A crank lifts our warehouse robot's load, and this rod joins the crank to the lever that it swings.

Seen from the side, with the crank's axis as datum, the crank pin runs on a 30 mm radius. The lever's axis lies 125 mm to the rear and 25 mm lower, and its pin is 65 mm out. The lever must swing from 72.5° to 127.5°, measured upward from the rear. The crank should stand close to a dead centre at both ends, yet always be able to pass through the whole swing.

Both pins are 20 mm, hardened and ground. At each there is 22.5 mm of width between the side faces. The nearest obstacle is the guard over the crank: inside, its front wall stands 51.5 mm ahead of the crank's axis and its roof 52.5 mm above it. The lever's shaft is 45 mm thick.

Raising a full rack pushes the rod with 8.5 kN. It works in dry dust, without greasing, at one slow stroke every few minutes. Quantity: 300 a year.

Length comes first. At the ends of the lever's swing its pin is 149.19 and 89.48 mm from the crank's axis. The mean is 119.3 mm, and I space the eyes by that. Half the difference is 29.85 mm, so the 30 mm crank just covers the swing and ends near both dead centres.

The rod is laser-cut S355 plate, ground to 19 mm. Each eye is bored to 23 mm for a flanged dry bush. Rod and flange take 20.5 mm of the 22.5, which leaves 2 mm for play between the side faces. The bush sees 8,500 / (20 × 16.5) = 26 MPa. Under its flange the bush has a radius of up to 1.5 mm. On a sharp-mouthed bore that could hold the flange as far off the plate and take most of the 2 mm of play, so each bore has a 1.5 mm chamfer at 45° on the flange's side, which is the same side at both eyes. Less flange and chamfer, the bore backs 16.5 - 1.5 - 1.5 = 13.5 mm of the bush. On that alone the load makes 31 MPa, which a steel-backed dry bush still bears at so slow a stroke.

Between the eyes the bar is 22 mm deep. 8.5 kN on 22 × 19 mm is 20 MPa, and so short a bar won't buckle. The eyes have an 18 mm radius, which leaves 6.5 mm round the bush, or 5 mm at the chamfer's mouth, and stays clear of the lever's shaft. On the crank the eye sweeps out to 30 + 18 = 48 mm, which leaves 3.5 mm to the guard's front wall. Both bores are reamed in one jig, because their distance sets the ends of the stroke.

The model, in CadQuery:

```python
"""Push rod. The origin is the centre of the crank pin's eye, halfway through the plate; x runs to the lever's pin and z along the pins."""

import cadquery as cq

GROUND_T = 19
BUSH_D = 23
BUSH_CHAMFER = 1.5  # clears the radius under each bush's flange
EYE_R = 18
ROD_L = 119.3

length = ROD_L
waist = 22
eyes = [(0, 0), (length, 0)]

bar = (
    cq.Workplane("XY")
    .box(length, waist, GROUND_T, centered=(False, True, True))
    .pushPoints(eyes)
    .circle(EYE_R)
    .extrude(GROUND_T / 2, both=True)
    .edges("|Z")
    .filter(lambda e: abs(abs(e.Center().y) - waist / 2) < 0.01)
    .fillet(12)
)

bar = (
    bar.faces(">Z")
    .workplane(origin=(0, 0, 0))
    .pushPoints(eyes)
    .cskHole(BUSH_D, BUSH_D + 2 * BUSH_CHAMFER, 90)  # both flanges lie on the +z side
)

result = bar
```
